Inside a rover's battery, 18650 cells lie in two rows. This part joins the ends of four neighbours, so that one pair in parallel is in series with the next. Positions are from the middle of the four.

- Cells: 18.4 mm across, at 19.6 mm pitch both ways; spot welded.
- Each cell is sleeved and has an insulating ring round its positive button, as the can's rim there is negative and the plate lies across it.
- The next plate's middle is 39.2 mm away; keep at least 3 mm between plates.
- An insulating cover leaves 0.3 mm over the cell ends.
- Pack current: 3 A at most.
- A sensing lead is soldered on about 25 mm above the middle, clear of the cells' heat-sensitive seals.
- The cells are held by their cradle, so the welds carry no weight.
- Fifteen a year.

Spot welding wants a thin strip that resists current more than copper does, or the heat runs off before the weld forms. Nickel silver 0.3 mm thick does that, and just fills the room under the cover.

The plate is 32.6 mm square, which reaches 6.5 mm past each cell's centre and leaves 6.6 mm to the next plate. Over each cell a slit, 8 × 1 mm, parts the two welding electrodes, so that the current goes down through the cell's cap instead of straight across the strip. Even along a line of slits 16.6 mm of width remains: 3 A over 5 mm² is 0.6 A/mm².

A tab 5 mm wide rises to 27.7 mm, with a 1.6 mm hole for the lead, so soldering stays away from the cells. Laser cutting makes it all in one pass.

The model, in build123d:

```python
"""Bus plate.  It joins two columns of cells; its tab takes the sensing lead."""

from build123d import *

CELL_PITCH = 19.6
ROW_UP = (12.5, 32.1)
BUS_T, BUS_W, TAB_W, TAB_UP = 0.3, 13, 5, 50
PACK_MID = sum(ROW_UP) / 2
columns = 2

with BuildPart() as plate:
    with BuildSketch():
        RectangleRounded((columns - 1) * CELL_PITCH + BUS_W, CELL_PITCH + BUS_W, 3)
        Rectangle(TAB_W, TAB_UP - PACK_MID, align=(Align.CENTER, Align.MIN))
        with GridLocations(CELL_PITCH, CELL_PITCH, columns, 2):  # slits steer the welding current through the cell's cap
            SlotOverall(8, 1, rotation=90, mode=Mode.SUBTRACT)
        with Locations((0, TAB_UP - PACK_MID - 2.5)):
            Circle(0.8, mode=Mode.SUBTRACT)
    extrude(amount=BUS_T)

result = plate.part
```
